Front end shield of a 2 kW servo motor: it bolts to the machine and holds the front bearing. Datum: mounting face and axis, z rearward.

- Machine: 176 mm square; four M12 on a 200 mm circle at 45°, with 24 mm washers behind.
- Bearing cover: 114.288 mm across, seats at z 6; four M5 on a 104 mm circle at 45°, screws 8.5 mm into this part.
- Steel bearing liner: 94.09 mm outside, z 8.5 to 32.5. The bearing's outer ring needs a stop at z 32.5, bore 81 mm at most.
- Frame: front face at z 22.5, bore 166 mm, 6.5 deep. Four M6 at radius 92 (30°, 120°, 210°, 300°), heads below the mounting face. A 4 mm dowel at 60° stands out 5 mm.
- Coils begin at z 25.5, radius 58 to 77; the rotor at z 44.
- Loads: 3930 N radial, 980 N thrust.
- IP67 at the frame joint; up to 85 °C.
- 20,000 a year.

The corner lugs are solid and 16 mm thick, too thick for sound pressure die casting. So the part is gravity die cast in A356, with 1.2 mm of stock on the turned faces.

The back is hollow. Eight ribs, 3 mm at their crests, run from the bearing's hub to the rim and stop at z 22.5, 3 mm short of the coils. The hub alone goes on to z 36, inside the ring of coils, and ends in a 3.5 mm lip that stops the bearing.

The liner's seat is turned to 94.0 mm, so the liner is 0.09 mm tight. A 165.96 mm spigot, 6 mm long, centres the frame. Its groove leaves 1.5 mm for a 2 mm O-ring. The dowel only clocks the frame, so its hole is 4.1 mm.

Notches 11 mm deep in the edges sink the M6 heads with their washers. The body behind the lugs is relieved at its corners for the M12 washers.

CAD program (build123d, mm):

```python
"""Front flange."""

import functools
import math
from build123d import *

FLANGE, FLANGE_CORNERS, FLANGE_T, FLANGE_EDGE_R = 176, 226, 16, 2
MOUNT_CIRCLE, MOUNT_HOLE = 200, 13.5  # four M12 screws
PILOT_D = 114.3
FACE_RING_D, FACE_GROOVE_W, FACE_GROOVE_DEEP = 150, 3, 1.5  # the ring round the cover lies flush, edged by a groove, so that the motor seats flat where the cover's 114.3 pilot enters the machine's register
FRAME_AT = 22.5
BODY_HALF, CROWN = 87, 1  # the sides fall by CROWN toward their edges
TOP_HALF, SIDE_HALF, RELIEF_R, EDGE_R = 58.5, 56, 14, 1.2  # the reliefs clear ISO 7089 M12 washers
TIE_R = 92
TIE_ANGLE = 30
TIE_HOLE = 6.6
NOTCH_W, NOTCH_DEEP = 19, 11
DOWEL_ANGLE = 60
DOWEL_HOLE_DEEP = 7
DOWEL_SLIP_D = 4.1  # in flange and rear bracket: the spigot centres them, and the dowel only clocks them
SPIGOT_D, SPIGOT_BORE, SPIGOT_L, SPIGOT_PLAY = 166, 158, 6, 0.04
GLAND_DEEP = 1.5
GLAND_W = 2.65
GLAND_FROM = 1.5
DRAFT = 1.2
CORE_DRAFT = 2
CAST_R = 1.5
LEAD_IN = 0.5
SHIELD_STOCK = 1.2  # on the two end shields, which are gravity die cast
RIB_T, BOSS_D = 3, 10
FIN_POCKET_D = 9.5
FRONT_OD = 90
FRONT_W = 23
FRONT_AT = 9.5
FRONT_END = FRONT_AT + FRONT_W
SLEEVE_T = 2
FRONT_SLEEVE_L = 24
CAP_SEAT_AT, CAP_PLAY = 6, 0.012  # the cover lies this much under the pilot's size, and its recess this much over
CAP_SCREW_R = 52
CAP_THREAD = 10
LIP_D = 81
LIP_T = 3.5
FRONT_HUB_R, WEB_AT, FACE_WALL = 52.5, 10, 4
BOX_X = -17
FEET_HALF = 41.5
THREAD_PITCH = {3: 0.5, 4: 0.7, 5: 0.8, 6: 1}


def slope(degrees):
    return math.tan(math.radians(degrees))


def polar(radius, angle):
    return radius * math.cos(math.radians(angle)), radius * math.sin(math.radians(angle))


def circle_of(radius, count, start):
    return [polar(radius, start + 360 * k / count) for k in range(count)]


TIES = circle_of(TIE_R, 4, TIE_ANGLE)
DOWEL = polar(TIE_R, DOWEL_ANGLE)
FIN_POCKETS = circle_of(TIE_R, 4, DOWEL_ANGLE)[1:]
MOUNTS = circle_of(MOUNT_CIRCLE / 2, 4, 45)
CAP_SCREWS = circle_of(CAP_SCREW_R, 4, 45)


def outline(points, plane=Plane.XY):
    """A face through (u, v) corners; a third number rounds that corner."""
    with BuildSketch(plane) as s:
        Polygon(*[p[:2] for p in points], align=None)
        for u, v, r in (p for p in points if len(p) > 2):
            fillet(s.vertices().sort_by_distance((u, v, 0))[0], r)
    return s.sketch


def profile(points):
    """A half section through (radius, z) corners, to revolve about z."""
    return outline(points, Plane.XZ)


def tapped_hole(d, depth):
    """A blind thread that goes down from z = 0, with its tap drill 3 pitches deeper."""
    core, drilled = (d - THREAD_PITCH[d]) / 2, depth + 3 * THREAD_PITCH[d]
    with BuildPart() as p:
        revolve(profile([(0, 0), (d / 2, 0), (d / 2, -depth), (core, -depth), (core, -drilled), (0, -drilled - core / slope(59))]), Axis.Z)
    return p.part


def dowel_hole(d):
    with BuildPart() as p:
        r = d / 2
        revolve(profile([(0, 0), (r + 0.3, 0), (r, -0.3), (r, -DOWEL_HOLE_DEEP), (0, -DOWEL_HOLE_DEEP - r / slope(59))]), Axis.Z)
    return p.part


def taper_pin(d, z0, z1, draft=CORE_DRAFT):
    """A core pin or boss that is d across at z0 and narrows toward z1."""
    with BuildPart() as p:
        revolve(profile([(0, z0), (d / 2, z0), (d / 2 - abs(z1 - z0) * slope(draft), z1), (0, z1)]), Axis.Z)
    return p.part


def cast_spigot(d, root, tip):
    """A spigot of diameter d with its stock, drafted toward its tip and rounded at its root."""
    r = d / 2 + SHIELD_STOCK
    foot, under = r + abs(tip - root) * slope(CORE_DRAFT), root - math.copysign(1, tip - root)
    with BuildPart() as p:
        revolve(profile([(0, under), (foot + CAST_R, under), (foot + CAST_R, root), (foot, root, CAST_R), (r, tip), (0, tip)]), Axis.Z)
    return p.part


def cast_pocket(field, top, floor, angle):
    """What a die forms between ribs: the field at top, narrowing toward floor, rounded there."""
    mouth = Plane((0, 0, top), z_dir=(0, 0, floor - top))
    with BuildPart() as p:
        extrude(field.moved(Pos(0, 0, top)), abs(floor - top), mouth.z_dir)
        draft(p.faces() - p.faces().filter_by(Plane.XY), mouth, angle)
        fillet(p.edges().filter_by_position(Axis.Z, floor - 0.01, floor + 0.01), CAST_R)
    return p.part


def cast_pockets(section, top, floor, angle=CORE_DRAFT):
    return [cast_pocket(field, top, floor, angle) for field in section.faces()]


def between_ribs(r0, r1, ribs, start, bosses=None, rib_t=RIB_T):
    """A ring that radial ribs and their bosses divide into fields."""
    with BuildSketch() as s:
        Circle(r1)
        Circle(r0, mode=Mode.SUBTRACT)
        with PolarLocations(r1, ribs, start):
            Rectangle(2 * (r1 - r0) + 2, rib_t, mode=Mode.SUBTRACT)
        if bosses:
            add(bosses, mode=Mode.SUBTRACT)
        fillet(s.vertices(), 2.8)
    return s.sketch


def bosses_of(radius, start, reach):
    """Four screw bosses, each drawn out by reach toward the axis."""
    with BuildSketch() as s:
        with PolarLocations(radius - reach / 2, 4, start):
            SlotCenterToCenter(reach, BOSS_D)
    return s.sketch


def body_section(pad_y=None):
    """The body's cross: crowned sides, flat top and underside, corners relieved for the mounting screws."""
    with BuildSketch() as s:
        Rectangle(2 * (BODY_HALF - CROWN), 2 * BODY_HALF)
        for side in (1, -1):
            with BuildLine():
                arc = ThreePointArc((side * (BODY_HALF - CROWN), -SIDE_HALF), (side * BODY_HALF, 0), (side * (BODY_HALF - CROWN), SIDE_HALF))
                Line(arc @ 1, arc @ 0)
            make_face()
        with GridLocations(2 * TOP_HALF + 60, 2 * SIDE_HALF + 60, 2, 2):
            RectangleRounded(60, 60, RELIEF_R, mode=Mode.SUBTRACT)
        if pad_y:
            with Locations((-TOP_HALF, BODY_HALF)):
                Rectangle(TOP_HALF + BOX_X + FEET_HALF, pad_y - BODY_HALF, align=Align.MIN)
        fillet([v for v in s.vertices() if (abs(v.X) > BODY_HALF - CROWN - 0.1 or abs(v.Y) > BODY_HALF - 0.1) and v.Y < BODY_HALF + 0.1], EDGE_R)
    return s.sketch


def spigot_profile(face, way):
    """The turned spigot that stands out from face along way, from its end to its root."""
    r, end = (SPIGOT_D - SPIGOT_PLAY) / 2, face + way * SPIGOT_L
    return [(r - LEAD_IN, end), (r, end - way * LEAD_IN), (r, face)]


def gland(face, way):
    z0, z1 = face + way * GLAND_FROM, face + way * (GLAND_FROM + GLAND_W)
    return profile([(SPIGOT_D / 2 - GLAND_DEEP, z0), (SPIGOT_D / 2 + 1, z0), (SPIGOT_D / 2 + 1, z1), (SPIGOT_D / 2 - GLAND_DEEP, z1)])


RECESS_R, FRONT_SEAT_R = (PILOT_D + CAP_PLAY) / 2, FRONT_OD / 2 + SLEEVE_T
FRONT_BORES = [(RECESS_R + LEAD_IN, 0), (RECESS_R, LEAD_IN), (RECESS_R, CAP_SEAT_AT), (FRONT_SEAT_R + LEAD_IN, CAP_SEAT_AT), (FRONT_SEAT_R, CAP_SEAT_AT + LEAD_IN),
               (FRONT_SEAT_R, FRONT_END), (LIP_D / 2 - 1, FRONT_END)]


def tie_notches():
    """Notches in the flange's edges that sink the tie screws."""
    with BuildPart() as p:
        with BuildSketch(Plane.XY.offset(-SHIELD_STOCK)):
            with PolarLocations(0, 4):
                with Locations((TIES[0][0] + 5, TIES[0][1])):
                    SlotCenterToCenter(10, NOTCH_W)
        extrude(amount=NOTCH_DEEP + SHIELD_STOCK, taper=CORE_DRAFT)
    return p.part


def face_groove():
    r, lean = FACE_RING_D / 2, (FACE_GROOVE_DEEP + SHIELD_STOCK) * slope(10)
    return profile([(r - lean, -SHIELD_STOCK), (r + FACE_GROOVE_W + lean, -SHIELD_STOCK), (r + FACE_GROOVE_W, FACE_GROOVE_DEEP, 0.8), (r, FACE_GROOVE_DEEP, 0.8)])


@functools.cache
def flange_casting():
    """The front flange as cast; the die parts at its face. Its solid lugs are too thick for pressure die casting: gravity die cast"""
    face, top, hub_top = -SHIELD_STOCK, FRAME_AT + SPIGOT_L + SHIELD_STOCK, FRONT_END + LIP_T
    rim, lean = SPIGOT_BORE / 2, slope(CORE_DRAFT)
    recess, seat, lip = RECESS_R - SHIELD_STOCK, FRONT_SEAT_R - SHIELD_STOCK, LIP_D / 2
    with BuildPart() as p:
        with BuildSketch(Plane.XY.offset(face)) as plate:
            Rectangle(FLANGE, FLANGE)
            Circle(FLANGE_CORNERS / 2, mode=Mode.INTERSECT)
            fillet(plate.vertices(), 4)
        extrude(amount=FLANGE_T - face, taper=DRAFT)
        fillet(p.faces().sort_by(Axis.Z)[-1].edges(), FLANGE_EDGE_R)
        with BuildSketch(Plane.XY.offset(FLANGE_T - FLANGE_EDGE_R)):
            add(body_section())
        extrude(amount=FRAME_AT + SHIELD_STOCK - FLANGE_T + FLANGE_EDGE_R, taper=DRAFT)
        add(cast_spigot(SPIGOT_D, FRAME_AT + SHIELD_STOCK, top))
        # Hollow back: eight ribs from the bearing's hub to the rim, lowered for the coils
        revolve(profile([(0, top), (0, FRAME_AT), (rim - 0.3, FRAME_AT, CAST_R), (rim, top)]), Axis.Z, mode=Mode.SUBTRACT)
        revolve(profile([(0, FRAME_AT), (FRONT_HUB_R, FRAME_AT), (FRONT_HUB_R - (hub_top - FRAME_AT) * lean, hub_top, CAST_R), (0, hub_top)]), Axis.Z)
        add(cast_pockets(between_ribs(FRONT_HUB_R, rim - 0.6, 8, 0, bosses_of(CAP_SCREW_R, 45, 10)), FRAME_AT + CAST_R, WEB_AT), mode=Mode.SUBTRACT)
        add(cast_pockets(between_ribs(recess + 5, FACE_RING_D / 2 - 2, 8, 0, rib_t=RIB_T + 5), WEB_AT, FACE_WALL - 1), mode=Mode.SUBTRACT)
        # Recess for the bearing cover, seat of the liner, and lip
        revolve(profile([(0, face), (recess, face), (recess - CAP_SEAT_AT * lean, CAP_SEAT_AT - SHIELD_STOCK, 1), (seat, CAP_SEAT_AT - SHIELD_STOCK),
                         (seat - FRONT_SLEEVE_L * slope(DRAFT), FRONT_END - SHIELD_STOCK, 1), (lip, FRONT_END - SHIELD_STOCK), (lip - LIP_T * lean, hub_top), (0, hub_top)]),
                Axis.Z, mode=Mode.SUBTRACT)
        revolve(face_groove(), Axis.Z, mode=Mode.SUBTRACT)
        add(tie_notches(), mode=Mode.SUBTRACT)
        for places, pin in ((MOUNTS, taper_pin(MOUNT_HOLE - 1, face, FLANGE_T)), (TIES, taper_pin(TIE_HOLE - 0.6, NOTCH_DEEP, FRAME_AT + SHIELD_STOCK)),
                            (FIN_POCKETS, taper_pin(FIN_POCKET_D, FRAME_AT + SHIELD_STOCK, FACE_WALL))):
            with Locations(*places):
                add(pin, mode=Mode.SUBTRACT)
    return p.part


far, top = FLANGE_CORNERS / 2 + 2, FRAME_AT + SPIGOT_L
with BuildPart() as p:
    add(flange_casting())
    revolve(profile([(0, -10), (far, -10), (far, 0), *FRONT_BORES, (0, FRONT_END)]), Axis.Z, mode=Mode.SUBTRACT)
    revolve(profile([(SPIGOT_BORE / 2 - 2, top), *spigot_profile(FRAME_AT, 1), (far, FRAME_AT), (far, top + 5), (SPIGOT_BORE / 2 - 2, top + 5)]), Axis.Z, mode=Mode.SUBTRACT)
    revolve(gland(FRAME_AT, 1), Axis.Z, mode=Mode.SUBTRACT)
    for places, d in ((MOUNTS, MOUNT_HOLE), (TIES, TIE_HOLE)):
        with Locations(*places):
            Hole(d / 2)
    with Locations(*[Location((x, y, CAP_SEAT_AT), (180, 0, 0)) for x, y in CAP_SCREWS]):
        add(tapped_hole(5, CAP_THREAD), mode=Mode.SUBTRACT)
    with Locations((*DOWEL, FRAME_AT)):
        add(dowel_hole(DOWEL_SLIP_D), mode=Mode.SUBTRACT)

result = p.part
```
